This is the moving rod of an electric cylinder with a 300 mm stroke, pushing and pulling with up to 7.1 kN at up to 500 mm/s. Measure from the piston's seat, z = 0. The piston has an M36 × 1.5 thread, 23 mm deep, below the seat and a 40 mm centring bore for 4 mm above it. At z = 443 the shoulder of the rod head bears on the end; its male thread is M32 × 1.5 and 20 mm long. Between them the rod runs through a 40 mm bush, 25 mm long, and a rubber wiper. A 16 mm screw turns inside it, and a 28 mm ring on the screw's end must slide freely along the bore. Indoor air with some dust. 36 rods a year.

The screw needs the inside and the bush sets the outside, so this is a tube: cold-drawn C45 with a 28.575 mm bore, ground to 39.95 mm. The wall is 5.7 mm. The weakest section is the 33.7 mm relief behind the piston thread, with 251 mm² left, so 7.1 kN gives only 28 MPa.

Truth matters more than strength. The ring on the screw has 0.29 mm a side, so the shank is ground true to the bore, and both threads are then cut true to the shank. The first 4 mm of shank enter the piston's bore and centre it; the thread only holds.

At the other end an M32 × 1.5 thread, 23 mm deep, takes the head and leaves 4 mm of wall. A tapered edge there leads the rod through bush and wiper. Hard chrome, 15 µm thick, gives the wiper and bush a surface that resists dust and rust.

CAD program (FreeCAD, mm):

```python
"""Rod."""

import FreeCAD as App
import Part
from FreeCAD import Vector

LEG_SHORTEST = 670
SPARE = 12
RELIEF = 3
EYE_SHOULDER = -54
BARREL_FROM = 70
REAR_SPIGOT = 4
BUFFER_H = 30
NUT_FLANGE = 10
PISTON_L = 70
ROD_D = 40
ROD_BORE = 28.575
ROD_THREAD = 36
ROD_THREAD_L = 18
HEAD_THREAD = 32
THREAD_DEPTH = 23
ROD_PILOT = 4  # the ground shank centres the piston, so far into it; the thread only holds
HEAD_H = 10
BUFFER_FROM = BARREL_FROM + REAR_SPIGOT - BUFFER_H
NUT_AT = BUFFER_FROM + BUFFER_H + SPARE - LEG_SHORTEST
PISTON_AT = NUT_AT + NUT_FLANGE
ROD_TOP = EYE_SHOULDER - 1 - HEAD_H
ROD_SEAT = PISTON_L - ROD_PILOT
ROD_L = ROD_TOP - PISTON_AT - ROD_SEAT


def half_section(outside, inside):
    """The face that a turned piece is revolved from: (diameter, z) upward, outside and inside."""
    points = [Vector(d / 2, 0, z) for d, z in [*outside, *inside[::-1]]]
    return Part.Face(Part.makePolygon(points + points[:1]))


ROD_FIT, ROD_RELIEF = ROD_D - 0.05, ROD_THREAD - 2.3
ROD_CORE, ROD_CORE_Z, ROD_THREAD_Z = HEAD_THREAD - 1.6, ROD_L - THREAD_DEPTH - 4, ROD_L - THREAD_DEPTH


def rod_profile(d):
    return [
        (ROD_THREAD - 2.4, -ROD_THREAD_L),
        (ROD_THREAD, 1.2 - ROD_THREAD_L),
        (ROD_THREAD, -RELIEF),
        (ROD_RELIEF, -RELIEF),
        (ROD_RELIEF, 0),
        (d, 0),
        (d, ROD_L - 2),
        (d - 1.4, ROD_L),
    ]


thread = [(ROD_CORE, ROD_CORE_Z), (ROD_CORE, ROD_THREAD_Z), (HEAD_THREAD, ROD_THREAD_Z), (HEAD_THREAD, ROD_L)]
section = half_section(rod_profile(ROD_FIT), [(ROD_BORE, -ROD_THREAD_L), (ROD_BORE, ROD_CORE_Z), *thread])
rod = section.revolve(Vector(0, 0, 0), Vector(0, 0, 1), 360)

result = rod
Part.show(result)
```
